This piece locks a generator's fuel cap onto the filler neck. It is fixed under the cap and turns with it. Take the neck's top face as datum.

The neck is 1.21 mm sheet steel with a 49 mm hole. Two opposite notches, each 74° wide, open the hole to 29 mm radius. The piece has to drop in through them, turn, and hold under the lip. On the way it must pull the cap down 0.6 mm to squeeze the seal, then stay put under vibration. The user should feel a definite end both ways.

Two bosses of the cap, 13 mm either side of centre and about 7 mm across, end 2.9 mm below datum. A 3 x 8 mm tapping screw enters each from below. Petrol splashes over everything here. We need 30,000 a year.

It slides on a steel edge in petrol, so I choose acetal: it is slippery, hard and hardly swells. The shape comes out of a plain two-part mould.

A 48.4 mm hub fits the neck's hole, and two lugs reach out to 28.5 mm radius. Each lug spans 70°, so it drops through its 74° notch with a little play. A 4° ramp leads each lug under the lip. It falls away by about 1.3 mm, twice the 0.6 mm of squeeze, so the lug starts free and tightens as it turns. The ramp ends in a flat land 17° long, where vibration has no slope to unwind it.

A raised stop on each lug runs inside the notch and meets its edges after 68° of turn, open and shut. The hub is hollowed to 2.5 mm walls, with a 6 mm drain hole so that petrol doesn't collect in it.

The part in CadQuery (millimetres):

```python
"""Cap lock. As it lies in the shut cap: each lug has a ramp, a flat land under the neck's lip, and a stop.

z = 0 is the inside of the cap's roof; the neck's top face, the datum, lies at z = -3.6.
"""

import math
import cadquery as cq

LIGHT = 1.21
NECK_BORE = 49
NOTCH_R = 29
CAP_TURN = 68
CAP_LAND = 17
CAP_RAMP = 4
CAP_STOP = 6
CAP_SCREWS = [(-13, 0), (13, 0)]
LOCK_H = 9
BEAD = 1.2
CAP_SEAL = 3
SQUEEZE = 0.2
WALL = 2.5


def polar(r, angle):
    return r * math.cos(math.radians(angle)), r * math.sin(math.radians(angle))


def turned(*points):
    """A solid of revolution about z through the points (r, z)."""
    return cq.Workplane("XZ").polyline(points).close().revolve(360, (0, 0, 0), (0, 1, 0))


def sector(r, start, end, z0, z1, taper):
    """A sector from z0 up to z1, narrowing toward z1."""
    return (
        cq.Workplane("XY", origin=(0, 0, z0))
        .moveTo(0, 0)
        .lineTo(*polar(r, start))
        .threePointArc(polar(r, (start + end) / 2), polar(r, end))
        .close()
        .extrude(z1 - z0, taper=taper)
    )


CAP_LIFT = CAP_SEAL * (1 - SQUEEZE) + BEAD  # of the cap's roof over the neck
LOCK_FLOOR = WALL - LOCK_H

hub, land = NECK_BORE / 2 - 0.3, -CAP_LIFT - LIGHT

ramp = (
    cq.Workplane("XY")
    .box(100, 100, 10, centered=(True, True, False))
    .rotate((0, 0, 0), (1, 0, 0), CAP_RAMP)
    .rotate((0, 0, 0), (0, 0, 1), -CAP_LAND)
    .translate((0, 0, land))
)
lug = (
    sector(NOTCH_R - 0.5, 4 - CAP_TURN, CAP_STOP - 1, -LOCK_H, land, 0.6)
    .cut(ramp)
    .union(sector(NOTCH_R - 0.6, 0, CAP_STOP, -LOCK_H, -CAP_LIFT - 0.2, 0.6))
)

pocket = (
    turned((0, LOCK_FLOOR), (hub - 2.5, LOCK_FLOOR), (hub - 2.3, 0), (0, 0))
    .edges("<Z")
    .fillet(1)
)
drain = cq.Workplane("XY", origin=(0, 0, -LOCK_H - 1)).circle(3).extrude(LOCK_H + 1)
screws = (
    cq.Workplane("XY", origin=(0, 0, -LOCK_H - 1))
    .pushPoints(CAP_SCREWS)
    .circle(1.6)
    .extrude(LOCK_H + 1)
)

lock = (
    turned((0, -LOCK_H), (hub, -LOCK_H), (hub - 0.1, -0.3), (0, -0.3))
    .union(lug)
    .union(lug.rotate((0, 0, 0), (0, 0, 1), 180))
    .cut(pocket)
    .cut(drain)
    .cut(screws)
)

result = lock
```
